Stacked battery units connect as one is lowered on another. Design the housing of the upward-facing contacts, which must find its own position. Heights are from the lid's top.

- The earthed lid is 1.5 mm thick, with a 31.6 × 91.6 mm opening and 9 mm holes 56 mm either side of its middle. Shoulder screws hang the housing there: shoulder 6 mm across, ending at −3.1 mm, then 10 mm of M4.
- Contacts stand 30 mm either side. Each has an 11 mm barrel up to 20 mm, whose fingers spring out 0.15 mm, and a 13 mm hexagon from −6 to −18 mm. A 20 × 3 mm bar is bolted underneath with 9 N m. One contact may instead be an 11 mm rod that runs straight down.
- A 10 × 26 mm signal insert sits between them.
- The cup coming down is 28.8 × 88.8 mm inside, its mouth 32 × 92 mm, its roof at 34 mm. Its pins are 7 mm across, in 16 mm wells.
- A 12 mm finger must not reach the contacts, at 634 V.
- 24,000 a year.

The housing floats 1.5 mm each way on its screws, and a shroud steers it. The shroud is 28 × 88 mm at its root and chamfered to 25.2 × 85.2 mm at its tip. It therefore enters the cup when up to (32 − 25.2)/2 = 3.4 mm off centre. The flange hangs 1.6 mm below the lid, which lets it tilt too.

Each contact stands in a sleeve with a 7.5 mm entry. A finger can't pass it, and the contact's mouth lies 11 mm below the sleeve's end. The sleeve's bore is 11.8 mm, so it backs the contact's fingers if a crooked pin forces them too far outward.

Below the flange, a box surrounds each bolted joint. Its upper part is 13.6 to 13.9 mm wide and keeps the hexagon from turning. The bar passes through slots with 0.3 mm of play, and so holds the contact at its height.

All this is one moulding in flame retardant, glass filled nylon. Two slides in the tool form the bar slots, and the two screw bosses are tapped M4 afterwards.

CAD program (CadQuery, mm):

```python
"""Socket housing. Hangs under the lid on two shoulder screws, free to slide and tilt; the shroud's chamfer centres it in the plug.
The sockets go in from below, behind closed entries that keep the IEC 61032 finger 8 from them. A box walls each joint in and keeps the socket from turning; the bar through its slot holds the socket."""

import cadquery as cq

SIDES = (1, -1)
T = 1.5
WALL = 2.5
ROOT_R = 0.7
BOSS_D = 9
CONTACT_Y = 30
BAR_T = 3
SOCKET_BAR_W = 20
SHROUD_W = 28
SHROUD_L = 88
SHROUD_H = 33
SHROUD_R = 7
SHROUD_TIP = 1.4
FLOAT_Y = 56
SHOULDER_L = T + 1.6
SOCKET_HALF = 64
SOCKET_BACK = -18
SOCKET_MOUTH = 20
SOCKET_W = SHROUD_W + 10
HOUSING_R = 8
BOSS_DEPTH = 14
SHROUD_DRAFT = 0.5
SHROUD_LEAD = 2
CONTACT_FLATS = 13
CONTACT_PLAY = 0.3
SLEEVE_D, SLEEVE_BORE, SLEEVE_FLARE, ENTRY_D, ENTRY_LEAD = 14.6, 11.8, 0.8, 7.5, 1
BOX_W, BOX_L, BOX_T, BOX_FOOT = 20, 25, 2, -28  # round each socket's bolted joint
SIGNAL_W = 10
SIGNAL_L = 26


def oblong(w, h, r):
    """A rectangle about its middle, with corners of radius r."""
    return cq.Sketch().rect(w, h).vertices().fillet(r)


def placed(body, places):
    """Copies of a body at each place."""
    return cq.Workplane("XY").pushPoints(places).eachpoint(lambda loc: body.val().moved(loc))


def taper(*levels, at=((0, 0),)):
    """A drafted body through (height, sketch) levels, at each place."""
    sections = [s.moved(cq.Location(cq.Vector(0, 0, z))) for z, s in levels]
    return placed(cq.Workplane("XY").placeSketch(*sections).loft(ruled=True), at)


def turned(*profile, at=((0, 0),)):
    """Revolves a (diameter, height) profile about Z, at each place."""
    section = cq.Workplane("XZ").polyline([(d / 2, z) for d, z in profile]).close()
    return placed(section.revolve(360, (0, 0, 0), (0, 1, 0)), at)


def blend(body, z, r):
    """Rounds the inside corners where walls and bosses stand on the plate's face at that height."""
    x, y = SOCKET_W / 2 - 1, SOCKET_HALF - 1
    roots = cq.selectors.BoxSelector((-x, -y, z - 0.1), (x, y, z + 0.1), boundingbox=True)
    return body.edges(roots).fillet(r)


CONTACTS = [(0, s * CONTACT_Y) for s in SIDES]
FLOAT_SCREWS = [(0, s * FLOAT_Y) for s in SIDES]


def shroud(grow):
    """The outline of the connector's shroud, larger all round by grow."""
    return oblong(SHROUD_W + 2 * grow, SHROUD_L + 2 * grow, SHROUD_R + grow)


top, under, tip, play = -SHOULDER_L, -SHOULDER_L - WALL, SHROUD_H - SHROUD_LEAD, CONTACT_PLAY
stop, step, room_w, room_l = SOCKET_MOUTH + 2 * play, SOCKET_BACK + play, BOX_W - 2 * BOX_T, BOX_L - 2 * BOX_T

housing = (
    cq.Workplane("XY", origin=(0, 0, under))
    .rect(SOCKET_W, 2 * SOCKET_HALF)
    .extrude(WALL)
    .edges("|Z")
    .fillet(HOUSING_R)
    .union(taper((top, shroud(0)), (tip, shroud(-SHROUD_DRAFT)), (SHROUD_H, shroud(-SHROUD_TIP))))
    .cut(taper((top, shroud(-WALL - 0.3)), (SHROUD_H, shroud(0.2 - WALL))))
    .union(turned((0, tip), (SLEEVE_D, tip), (SLEEVE_D + SLEEVE_FLARE, top), (0, top), at=CONTACTS))
    .union(turned((0, under), (BOSS_D + 0.4, under), (BOSS_D, top - BOSS_DEPTH - 2), (0, top - BOSS_DEPTH - 2), at=FLOAT_SCREWS))
    .union(taper((under, oblong(BOX_W + 0.5, BOX_L + 0.5, 3)), (BOX_FOOT, oblong(BOX_W, BOX_L, 2.75)), at=CONTACTS))
)
for z in (under, top):
    housing = blend(housing, z, ROOT_R)

bar_slots = (
    cq.Workplane("YZ")
    .pushPoints([(y, SOCKET_BACK - BAR_T / 2) for _, y in CONTACTS])
    .rect(SOCKET_BAR_W + 2 * play, BAR_T + 2 * play)
    .extrude(BOX_W, both=True)
)
screw_holes = cq.Workplane("XY", origin=(0, 0, top)).pushPoints(FLOAT_SCREWS).circle(4 / 2).extrude(-BOSS_DEPTH)
signal_slot = cq.Workplane("XY", origin=(0, 0, under)).rect(SIGNAL_W + 0.2, SIGNAL_L + 0.2).extrude(WALL)

housing = (
    housing
    .cut(taper((under, oblong(CONTACT_FLATS + 2 * play, room_l - 0.6, 1)), (step, oblong(CONTACT_FLATS + 3 * play, room_l - 0.3, 1)), at=CONTACTS))
    .cut(taper((step, oblong(room_w - 0.3, room_l - 0.3, 1)), (BOX_FOOT, oblong(room_w, room_l, 1)), at=CONTACTS))
    .cut(bar_slots)
    .cut(turned((0, tip), (ENTRY_D + 2 * ENTRY_LEAD, tip), (ENTRY_D + 0.2, tip - ENTRY_LEAD), (ENTRY_D, stop), (SLEEVE_BORE, stop), (SLEEVE_BORE + SLEEVE_FLARE, under), (0, under),
                at=CONTACTS))
    .cut(screw_holes)
    .cut(signal_slot)
)

result = housing
```
